Under the half-round bumper of a robot vacuum a piece is needed that closes its foot and keeps it from being lifted off the chassis, even when someone picks up the 2.5 kg robot by it. With the floor as z 0 and radii from the robot's centre, the bumper's wall ends at z 21, between radius 155 and 157.5, and has screw bosses for 2.2 mm screws on radius 153.8 at ±12.3°, ±48° and ±77.7° from the front; the chassis has a ledge with its underside at z 19.5 and its edge at radius 149, notched round each boss by a 15.5 mm circle on radius 152.8, a body of radius 142.5 beneath it, and sensor housings at 0° and ±60° that reach out to radius 147.8. The front is toward −x; the bumper ends at x −6.5 on its outside, slanting forward by 0.27 mm per mm inward, and moves 4 mm back and 1.5 mm sideways; 60,000 a year.

The hold comes from a flange that reaches under the ledge. Its inner radius is 148 mm toward the front, so it overlaps the ledge there by 1 mm at rest, and its top at z 19.1 leaves 0.4 mm to slide. Shifted 1.5 mm sideways, a plain arc of that radius loses its overlap along one side: from 42° back it misses the ledge, by up to 0.5 mm, and does not hold the robot there. So the flange's inner arc lies 1.5 mm nearer the robot's centreline on both sides, which brings it to 146.5 mm at the ends. That keeps the 1 mm of overlap on the shifted side; pushed in and aside, the other side's arc lies 4 mm back and 3 mm across, so 5 mm off centre, and at 143 mm still clears the body by 0.5 mm. Lifting the robot by the shifted side is still to be tested. When the bumper is pushed in, the flange comes to 144 mm at the front and still clears the 142.5 mm body.

The sensor housings would be hit, so the flange is scalloped there to 152.6 mm. That leaves 4.8 mm for a travel of 4.

The flange is 2.6 mm thick, and an outer rim rises to z 21 to meet the bumper's wall. Even if only two of the six screws carry the picked-up robot, each carries about 12 N of its weight. At worst, on the shifted side, the ledge presses 6.8 mm inside the screws and the strip pries on the wall's outer edge, 3.7 mm outside them, so each screw sees about 35 N, still little for its thread in ABS. Their heads sit in 4.6 mm pockets, clear of the floor. Five arcs of rib hang below.

ABS suits a long, thin moulding that sees small loads. None of its faces is undercut, so a plain two-part mould makes it. Plumb ribs, bosses, pockets and inner edges would scrape and stick as the strip leaves it, so they and the strip's ends have 1° of draft, and the screw holes 0.6°.

The model, in build123d:

```python
"""Bumper strip."""

import math
from build123d import *

RADIUS = 157.5
DRAFT = 1
LEDGE_Z = 19.5
SEAM_Z = 21
BUMPER_END = -6.5
END_SLANT = 0.27
BUMPER_WALL = 2.5
BUMPER_FLOAT = 1.5  # the bumper's play to each side
STRIP_Z = 16.5
STRIP_R = 148
STRIP_SCREW_R = 153.8
STRIP_SCREWS = (12.3, 48, 77.7)
STRIP_RIBS = [(-4, 4), (21, 45), (-45, -21), (66, 76), (-76, -66)]  # degrees from the front
CLIFF_AT = (0, 60, -60)
SIDES = (-1, 1)
CUT = Mode.SUBTRACT


def lean(height, draft=DRAFT):
    return height * math.tan(math.radians(draft))


def polar(r, angle, about=(0, 0)):
    return about[0] + r * math.cos(math.radians(angle)), about[1] + r * math.sin(math.radians(angle))


def outline(*corners):
    """A sketch through corners (x, y) or (x, y, radius)."""
    face = Face(Wire.make_polygon([c[:2] for c in corners]))
    for x, y, r in (c for c in corners if len(c) > 2 and c[2] > 0):
        face = face.fillet_2d(r, [face.vertices().sort_by_distance((x, y, 0))[0]])
    return face


def belt(*circles):
    """The sketch that a belt encloses round circles (x, y, r), taken anticlockwise."""
    after = circles[1:] + circles[:1]
    normals = [math.degrees(math.atan2(b[1] - a[1], b[0] - a[0]) - math.acos((a[2] - b[2]) / math.dist(a[:2], b[:2]))) for a, b in zip(circles, after)]
    edges = []
    for k, (a, b) in enumerate(zip(circles, after)):
        start, end = normals[k - 1], normals[k]
        edges.append(Edge.make_three_point_arc(*(polar(a[2], start + (end - start) % 360 * f, a) for f in (0, 0.5, 1))))
        edges.append(Edge.make_line(polar(a[2], end, a), polar(b[2], end, b)))
    return Face(Wire(edges))


def prism(sketch, z0, z1, draft=0):
    """The sketch extruded from z0 to z1. It narrows on the way by the draft; a negative draft widens it."""
    solid = Solid.extrude(sketch.moved(Pos(Z=z0)), (0, 0, z1 - z0))
    if draft:
        walls = [f for f in solid.faces() if abs(f.normal_at().Z) < 0.5]
        solid = solid.draft(walls, Plane((0, 0, z0), z_dir=(0, 0, z1 - z0)), draft)
    return solid


def revolved(*profile, start=0, arc=360):
    """A profile of (r, z) or (r, z, radius) revolved about z."""
    return Solid.revolve(outline(*profile).moved(Rot(Z=start) * Rot(X=90)), arc, Axis.Z)


def cone(d, z0, z1, draft=0):
    return revolved((0, z0), (d / 2, z0), (d / 2 - lean(abs(z1 - z0), draft), z1), (0, z1))


def pad(sketch, z0, z1, draft=0, mode=Mode.ADD):
    add(prism(sketch, z0, z1, draft), mode=mode)


def peg(d, z0, z1, draft=0, mode=Mode.ADD):
    add(cone(d, z0, z1, draft), mode=mode)


def turn(*profile, start=0, arc=360, mode=Mode.ADD):
    add(revolved(*profile, start=start, arc=arc), mode=mode)


def on_rim(angle, r=0):
    """x points outward, that many degrees from the front toward the left."""
    return Rot(Z=180 + angle) * Pos(X=r)


def behind(x, z0, z1, draft=DRAFT):
    """What lies behind the bumper's slanted ends, which are at x on the outside."""
    near, far = x - END_SLANT * (RADIUS - 130), x + END_SLANT * 7.5
    return prism(outline((near, -130), (far, -165), (170, -165), (170, 165), (far, 165), (near, 130)), z0, z1, draft)


top = LEDGE_Z - 0.4
low_r = STRIP_R + lean(top - STRIP_Z)  # the flange's inner edge reaches furthest in at its top
screws = [on_rim(s * a, STRIP_SCREW_R) for a in STRIP_SCREWS for s in SIDES]
with BuildPart() as strip:
    turn((low_r, STRIP_Z), (RADIUS - 0.6, STRIP_Z), (RADIUS - 0.05, STRIP_Z + 0.5), (RADIUS, SEAM_Z), (RADIUS - BUMPER_WALL, SEAM_Z), (RADIUS - BUMPER_WALL - lean(SEAM_Z - top), top), (STRIP_R, top), start=90, arc=180)
    for side, start in ((1, 90), (-1, 184)):  # each side's inner arc lies nearer the centreline, to stay under the ledge when the bumper shifts; the front scallop parts the two
        with Locations((0, -side * BUMPER_FLOAT)):
            turn((low_r, STRIP_Z), (STRIP_R + 3, STRIP_Z), (STRIP_R + 3, top), (STRIP_R, top), start=start, arc=86)
    add(behind(BUMPER_END, SEAM_Z + 1, 5, -DRAFT), mode=CUT)
    for start, end in STRIP_RIBS:
        rib = revolved((154.4 + lean(3.8), STRIP_Z - 2.8), (156 - lean(3.8), STRIP_Z - 2.8), (156, STRIP_Z + 1), (154.4, STRIP_Z + 1), start=179 + start, arc=end - start + 2)
        sector = outline(*(polar(r, 180 + a) for r, a in ((150, start), (165, start), (165, end), (150, end))))
        add(rib.intersect(prism(sector, STRIP_Z + 2, STRIP_Z - 3, DRAFT)))  # the sector gives the rib's ends their draft
    with Locations(*[on_rim(a) for a in CLIFF_AT]):  # scallops round the cliff sensors
        pad(outline((140, -25), (152.6, -13, 8), (152.6, 13, 8), (140, 25)), STRIP_Z - 0.1, top + 0.1, DRAFT, CUT)
    with Locations(*screws):
        pad(belt((0, 0, 2.9), (0.5, 0, 2.9)), STRIP_Z + 1, SEAM_Z, DRAFT)
        peg(4.6, STRIP_Z - 1, STRIP_Z + 2, DRAFT, CUT)
        peg(2.5, STRIP_Z, SEAM_Z + 1, 0.6, CUT)  # still clears the screw at its narrow end

result = strip.part
```
